A seal is needed between the floor and the cap of the mower's pod, which houses a radio and a motor.

The cap has a lip, 1.6 mm wide, on a closed line: x ±51, y 89 to 257, with corners of 11 mm radius behind and 13 in front. Screwed down, the lip's edge stops 2 mm above the flat floor. The floor's rim limits the seal outside, at x ±52.6, and screw heads limit it inside, at x ±49.3.

Only three small screws pull the cap down, so the seal must be soft. It has to stay in place when the cap comes off for service. Expect hose jets (IPX5), frost and summer heat. One goes into each mower, 4,000 a year.

Three screws can't flatten solid rubber over half a metre of line, so I use closed-cell EPDM foam. It is soft and takes up no water.

The strip is 3 mm wide, all that fits between rim and screw heads, and it leaves 0.7 mm on each side of the lip. At 3 mm thick it is squeezed to 2 mm, by a third, which covers small waves in two moulded parts.

It is cut in one piece as a closed ring, since a joint in a strip is where a jet gets through. A steel-rule die does this cheaply from sheet. Adhesive on the back keeps the ring on the floor when the cap is lifted.

CAD program (FreeCAD, mm):

```python
"""Pod gasket."""

import FreeCAD as App
import Part
from FreeCAD import Vector

FOAM_T = 3
POD = [(58, 82, 18), (58, 264, 20)]
POD_GASKET_INSET = 7
POD_GASKET_W = 3


def outline(corners, inset, height):
    """A solid through rounded corners, symmetric about x = 0, drawn in by inset."""
    (x, y0, r0), (_, y1, r1) = corners
    half = x - inset
    low, high = y0 + inset, y1 - inset
    solid = Part.makeBox(2 * half, high - low, height, Vector(-half, low, 0))
    for y, r in ((low, r0 - inset), (high, r1 - inset)):
        upright = [
            e for e in solid.Edges
            if abs(e.CenterOfMass.z - height / 2) < 1e-4 and abs(e.CenterOfMass.y - y) < 1e-4
        ]
        solid = solid.makeFillet(r, upright)
    return solid


def gasket_path(corners, inset, width, height):
    return outline(corners, inset - width / 2, height).cut(outline(corners, inset + width / 2, height))


gasket = gasket_path(POD, POD_GASKET_INSET, POD_GASKET_W, FOAM_T)

result = gasket
Part.show(result)
```
